A round floor robot of 3.6 kg meets furniture at 0.3 m/s, many times a day. This piece is what touches, and it must not mark paint or wood.

It sits on the sprung bumper, whose outer face has a radius of 174 mm. A groove runs round that face, 0.9 mm deep. Its floor is from 23.8 to 29.6 mm above the ground, and it widens to 23.4 and 30.0 at the surface. It stops 21 mm ahead of the robot's centre line on each side; the wall goes on to 11 mm. The groove's ends should not show.

It may stand up to 5 mm proud. Expect sunlight through windows, floor cleaner and room temperature. Quantity: 60,000 a year.

Each knock brings up to 0.5 x 3.6 x 0.3² = 0.16 J, part of which the bumper's springs take. The rest needs something soft that doesn't stain, so I choose a pale EPDM, which also stands light and cleaner.

The strip is 7.4 mm high and stands 2.5 mm proud, with a rounded front. Its back has a root that fills the groove. Above and below, the front overlaps the groove's edges by about 0.4 mm and hides them. The groove widens outwards and can't hold the strip by shape, so it is bonded.

The strip ends 18 mm ahead of the centre line, 3 mm past the groove. There the root is left off, the back lies on the wall, and the corners have a radius of 3 mm. It is pressed in its curve, with the parting at the crown.

The part in FreeCAD (millimetres):

```python
"""Rubbing strip."""

import FreeCAD as App
import Part
from FreeCAD import Vector

BASE = 20
RIM = 76.3
TOP = 77
RIM_ROUND = 0.5
R_BODY = 174
R_RIM = 173.35
R_RUB = 176.5
RUB_Z, RUB_H, RUB_END = 26.7, 7.4, -18


def figure(points):
    """A face through points of (radius, z). A pair (via, end) in place of a point draws an arc."""
    edges, last = [], Vector(points[0][0], 0, points[0][1])
    for point in [*points[1:], points[0]]:
        if isinstance(point[0], tuple):
            via, end = [Vector(r, 0, z) for r, z in point]
            edges.append(Part.Arc(last, via, end).toShape())
        else:
            end = Vector(point[0], 0, point[1])
            edges.append(Part.makeLine(last, end))
        last = end
    return Part.Face(Part.Wire(edges))


def turned(profile):
    """Revolves a profile of (radius, z) about z."""
    return figure(profile).revolve(Vector(0, 0, 0), Vector(0, 0, 1), 360)


def outer_r(z):
    return R_BODY + (R_RIM - R_BODY) * (z - BASE) / (RIM - RIM_ROUND - BASE)


RUB_ROOT = [(R_BODY + 1, RUB_Z - 3.7), (R_BODY - 0.9, RUB_Z - 2.9), (R_BODY - 0.9, RUB_Z + 2.9), (R_BODY + 1, RUB_Z + 3.7)]

low, high = RUB_Z - RUB_H / 2, RUB_Z + RUB_H / 2
strip = turned([(R_BODY, low), ((R_RUB - 0.7, low + 1), (R_RUB, RUB_Z - 0.5)), (R_RUB - 0.3, RUB_Z), (R_RUB - 0.4, RUB_Z + 0.6), ((R_RUB - 1, high - 0.9), (R_BODY - 0.1, high)),
                (R_BODY - 0.1, RUB_Z + 3.2), RUB_ROOT[2], RUB_ROOT[1], (R_BODY, RUB_Z - 3.25)])

# keep the front, with rounded ends
front = Part.makeBox(400, RUB_END + 200, RUB_H + 0.2, Vector(-200, -200, low - 0.1))
end_edges = [e for e in front.Edges
             if abs(e.CenterOfMass.y - RUB_END) < 1e-4 and abs(e.CenterOfMass.x) < 1e-4]
strip = strip.common(front.makeFillet(3, end_edges))

# the ends lie on the wall
wall = Part.makeCone(R_BODY, outer_r(40), 40 - BASE, Vector(0, 0, BASE))
wall = wall.cut(Part.makeBox(400, RUB_END - 3.1 + 200, TOP, Vector(-200, -200, 0)))
strip = strip.cut(wall)

result = strip
Part.show(result)
```
